Four legs stand under a spraying drone, and each needs a fitting that joins it to the frame's lower plate. A leg is a 20 mm laminate tube, ±0.1, leaning outward by 16.5 degrees.

Datum: the point where the tube's axis meets the plate's underside, with x outward. M4 x 10 screws come down through the 2.5 mm plate at x = -21 and 4, y = ±6.5. The plate ends at x = 12. A plastic shell hangs below, its underside 27 mm down; the fitting goes up through an opening in it that is 28 mm wide, begins at x = -30.6 and runs out through the shell's side, at about x = 17. The leg must come out for repair with a hand key, from outside the shell.

Standing at 16 kg, the leg brings 39 N up from the ground, 118 mm outward of the datum. Landings are harder. In flight the battery plate hangs on the four legs with 100 N of battery and full tank, so each leg pulls down on its fitting with 25 N. Wet and muddy. 2,000 a year.

The load is a moment: 39 N × 118 mm = 4.6 N m standing, several times that in a hard landing. The tube therefore gets a seat 30 mm deep, and the screws spread 25 mm along the lean. I mill it from 6061; at this number a casting tool isn't worth it.

The plate ends just outside the leg, so the foot runs inward, where the lean also leaves room under the plate. It is 25 mm wide to pass the shell. Its top is cut at 16.5 degrees, so it sits flat while the tube slants.

A glued tube couldn't be changed, so the seat pinches it. The bore is 20.1 mm in a 25 mm barrel, with a 1.5 mm slit cut by a 63 mm saw. A 40 mm saw won't do: its centre would come within 6 mm of the ear's end, and with a 10 mm bore that leaves 1 mm for its collar. The 63 mm saw's centre stays 17.5 mm off, which with a 16 mm bore leaves 9.5 mm for the collar. Its slit runs 4 mm higher, which the barrel can spare: 4.5 mm of it stays whole above the slit. One M3 screw closes an ear at the lower end, clear of the shell and within reach of a key. One half of the ear is threaded, so there's no nut to drop. In flight only this pinch holds the leg up. At 0.8 N m the screw pulls with 0.8 / (0.2 × 0.003) = 1,330 N; if half of that goes into closing the barrel, friction of 0.15 on both sides still holds 2 × 0.15 × 670 = 200 N, against 25 N.

The part in OpenSCAD (millimetres):

```openscad
// Leg socket. The origin is where the strut's axis meets the lower plate's underside.
//
// z runs up the strut and x outward, square to it: both are tilted 16.5 degrees from the plate. Only LEG_SCREWS are measured along the plate.

$fn = 96;
eps = 0.01;

CLEAR = 3.2;  // clearance hole for M3
EDGE = 0.5;  // chamfer on ends and mouths
CORNER_R = 3.2;  // the foot's corners, and the inside corner above the ear
SLIT = 1.5;  // its width
PINCH = 0.1;  // the seat is so much wider than the strut
LEAN = 16.5;
STRUT_D = 20;
STRUT_SEAT = STRUT_D + PINCH;
RING_D = 25;  // outside of the barrel, and the foot's width

// from the origin: the seat's floor and mouth along z, the foot's inward end along x, its underside along z
LEG_FLOOR = -10;
LEG_END = -40;
LEG_FOOT = -27;
LEG_FOOT_UNDER = -2;

EAR_END = 21;
EAR_W = 11;
EAR_TOP = -26;
EAR_ROOT = 6.2;
EAR_SCREW = [17.5, -33];

// the saw's diameter, with room for its collar beside the ear, and how near it comes to the strut's axis
SLIT_SAW = 63;
SLIT_REACH = 7;

LEG_SCREWS = [for (x = [-21, 4], y = [-6.5, 6.5]) [x, y]];

// Seen along the strut: a ring with a pinch ear outward.
module eared_ring(ear_w, root) {
    offset(r = -root) offset(delta = root) {
        circle(d = RING_D);
        translate([0, -ear_w / 2]) square([EAR_END, ear_w]);
    }
}

// Seen along the strut: the foot, from its rounded inward end to the strut's axis.
module socket_foot() {
    hull() {
        for (side = [-1, 1])
            translate([LEG_FOOT + CORNER_R, side * (RING_D / 2 - CORNER_R)])
                circle(r = CORNER_R);
        translate([-1, -RING_D / 2]) square([1, RING_D]);
    }
}

module socket() {
    difference() {
        union() {
            translate([0, 0, LEG_END])
                linear_extrude(LEG_FOOT_UNDER - LEG_END + RING_D)
                    eared_ring(EAR_W, EAR_ROOT);
            translate([0, 0, LEG_FOOT_UNDER])
                linear_extrude(RING_D)
                    socket_foot();
        }

        // all above the plate's underside
        rotate([0, LEAN, 0])
            translate([-1.5 * RING_D, -RING_D, 0])
                cube([3 * RING_D, 2 * RING_D, 2 * RING_D]);

        // the ear ends beside the shell
        rotate([90, 0, 0])
            linear_extrude(2 * RING_D, center = true)
                translate([RING_D / 2, EAR_TOP])
                    offset(r = CORNER_R) offset(delta = -CORNER_R)
                        square([RING_D, -LEG_END]);

        // the strut's seat, with a chamfered mouth
        translate([0, 0, LEG_END - eps]) {
            cylinder(h = LEG_FLOOR - LEG_END + eps, d = STRUT_SEAT);
            cylinder(h = EDGE + eps, r1 = STRUT_SEAT / 2 + EDGE + eps, r2 = STRUT_SEAT / 2);
        }

        // the slit
        rotate([90, 0, 0])
            linear_extrude(SLIT, center = true)
                hull()
                    for (z = [LEG_END, EAR_TOP])
                        translate([SLIT_REACH + SLIT_SAW / 2, z])
                            circle(d = SLIT_SAW, $fn = 256);

        // M3
        translate([EAR_SCREW[0], 0, EAR_SCREW[1]]) {
            rotate([90, 0, 0]) cylinder(h = EAR_W, d = CLEAR);
            rotate([-90, 0, 0]) translate([0, 0, -eps]) cylinder(h = EAR_W + eps, d = 3);
        }

        // M4
        rotate([0, LEAN, 0])
            for (at = LEG_SCREWS)
                translate([at[0], at[1], LEG_FLOOR - 2])
                    cylinder(h = 2 - LEG_FLOOR + eps, d = 4);
    }
}

socket();
```
